Design the plate that carries a drone's camera gimbal beneath its fuselage, isolated from vibration.

Datum: the plate's centre; the first figure is across the aircraft, the second fore and aft.

- Above: four rubber dampers with M3 threads at 60 × 52 mm, screwed from below.
- Below: the gimbal's four M3 screws at 45 × 36 mm, driven upward. Nobody can hold a nut above.
- Two fixed 5 mm posts hang through the plate at 28 mm ahead of and behind the centre. They are shoulder screws, put in from below once the plate is on its dampers. Each ends in a 9 mm head 3.3 mm below the plate. In normal flight the plate must sway 1 mm without touching them; if the dampers tear, the heads must catch it.
- Payload 2 kg; a hard landing multiplies its weight by 11.
- Outdoor use, 150 a year.

All the interfaces lie in one plane, so a flat laser-cut blank of 1.52 mm 6061-T6 does the job without bends. It measures 72 × 72 mm with 6 mm corners, which leaves 4.3 mm of metal outside the damper holes.

The gimbal's screws need fixed threads, so four 4.2 mm holes take M3 press nuts from above. The screws then pull the nuts against the sheet instead of out of it.

The two post holes are 7.5 mm. That leaves 1.25 mm round each 5 mm post for the sway, yet the 9 mm heads cannot pass.

In a hard landing each corner carries 2 × 9.81 × 11 / 4 = 54 N, over about 11 mm from nut to damper. On a 10 mm wide strip that is roughly 155 MPa, below the alloy's yield. The 28 × 34 mm window in the middle saves about 4 g.

CAD program (build123d, mm):

```python
"""Payload plate. Hangs on four dampers; if they tear, it drops onto the heads of two safety screws, which pass through it freely."""

from build123d import *

DECK_T = 1.52
NUT_HOLE = 4.2
PAYLOAD_PITCH = (60, 52)
GIMBAL_PITCH = (45, 36)
SAFETY_PITCH = 56
SAFETY_HOLE = 7.5

with BuildPart() as part:
    with BuildSketch():
        RectangleRounded(PAYLOAD_PITCH[0] + 12, SAFETY_PITCH + 16, 6)
        RectangleRounded(28, 34, 4, mode=Mode.SUBTRACT)
        with GridLocations(*PAYLOAD_PITCH, 2, 2):
            Circle(1.7, mode=Mode.SUBTRACT)
        with GridLocations(*GIMBAL_PITCH, 2, 2):  # press nuts on the gimbal's M3 pattern
            Circle(NUT_HOLE / 2, mode=Mode.SUBTRACT)
        with GridLocations(1, SAFETY_PITCH, 1, 2):
            Circle(SAFETY_HOLE / 2, mode=Mode.SUBTRACT)
    extrude(amount=DECK_T)

result = part.part
```
